- Job: connect a servo's crank to the lever of a drone's landing leg, and hold the leg down in a landing.
- Datum: the lever's pin. The crank's pin is parallel to it, 37.5 mm away.
- Both pins are shoulder screws, ground to 3.96 mm.
- At the lever it runs in a fork with a gap of 3.4 mm, whose floor is 9.5 mm from the pin. On the crank's side the floor ends in a corner, 4.35 mm from the lever's middle line.
- The angle between link and lever is nearly square with the leg down, and closes to 50° with the leg up.
- At the crank, a shoulder 6 mm long holds it together with a spacer of 2.6 mm.
- A fixed claw stands beside it, 2 mm from its middle plane.
- With the leg down, a fixed end wall stands 5 mm past the crank's pin.
- Load: 525 N, pull or push, in a bad landing. It turns slowly, a few times per flight.
- Dust, no lubrication in service. 6,000 a year.

This is a flat bar with two eyes, and the gaps around it set the thickness. At 3 mm it has 0.2 mm on each side in the fork, 0.5 mm to the claw, and 0.4 mm of end play on the crank's shoulder.

The width has hardly any room to grow, but 8 mm is enough. Beside a 4 mm hole that leaves (8 - 4) x 3 = 12 mm², so 525 N gives 44 MPa in the eye and the same bearing pressure on the pin. 6061-T6 carries that easily. The round ends reach 4 mm past the pins, which leaves 5.5 mm to the fork's floor and 1 mm to the end wall.

The tightest spot comes with the leg up. The corner of the fork's floor is then 9.5 x sin 50° - 4.35 x cos 50° = 4.5 mm from the link's middle line, so the edge clears it by 0.5 mm. A link 9 mm wide would touch.

The outline is stamped from sheet. The holes are then reamed to 4 mm at their 37.5 mm spacing, because that distance and the play on the pins decide where the leg locks. Tumbling takes the edges off and anodising hardens the surface.

CAD program (build123d, mm):

```python
"""Link."""

import math
from functools import cache
from build123d import *

SHOULDER_D = 4
LINK = 37.5
LINK_T = 3
CUT = Mode.SUBTRACT


def tan(angle):
    return math.tan(math.radians(angle))


def outline(*corners):
    """A sketch through corners (x, y) or (x, y, radius)."""
    clockwise = sum(a[0] * b[1] - b[0] * a[1] for a, b in zip(corners, corners[1:] + corners[:1])) < 0
    with BuildSketch() as sketch:
        Polygon(*(c[:2] for c in (reversed(corners) if clockwise else corners)), align=None)
        for x, y, radius in (c for c in corners if len(c) == 3):
            fillet(sketch.vertices().sort_by_distance((x, y, 0))[0], radius)
    return sketch.sketch


def turned(*corners, mode=Mode.ADD, plane=Plane.XY):
    """Revolves a section of (radius, height) about the plane's normal."""
    revolve(plane.location * (Plane.XZ * outline(*corners)), Axis(plane.origin, plane.z_dir), mode=mode)


def pins(d, spots, start, end, plane=Plane.XY, draft=0, mode=Mode.ADD):
    """Round bosses, d across at the start."""
    with BuildPart(mode=Mode.PRIVATE) as pin:
        turned((0, start), (d / 2, start), (d / 2 - abs(end - start) * tan(draft), end), (0, end))
    add([plane * Pos(x, y) * pin.solid() for x, y in spots], mode=mode)


def holes(d, spots, start, end, plane=Plane.XY, draft=0):
    pins(d, spots, start, end, plane, draft, CUT)


def plate(sketch, thickness, drilled):
    """A flat piece from z = 0, with holes as {diameter: places}."""
    with BuildPart() as piece:
        extrude(sketch, thickness)
        for d, spots in drilled.items():
            holes(d, spots, 0, thickness)
    return piece.part


@cache
def make_link():
    with BuildSketch() as shape:
        with Locations((LINK / 2, 0)):
            SlotCenterToCenter(LINK, 8)
    return plate(shape.sketch, LINK_T, {SHOULDER_D: [(0, 0), (LINK, 0)]})


result = make_link()
```
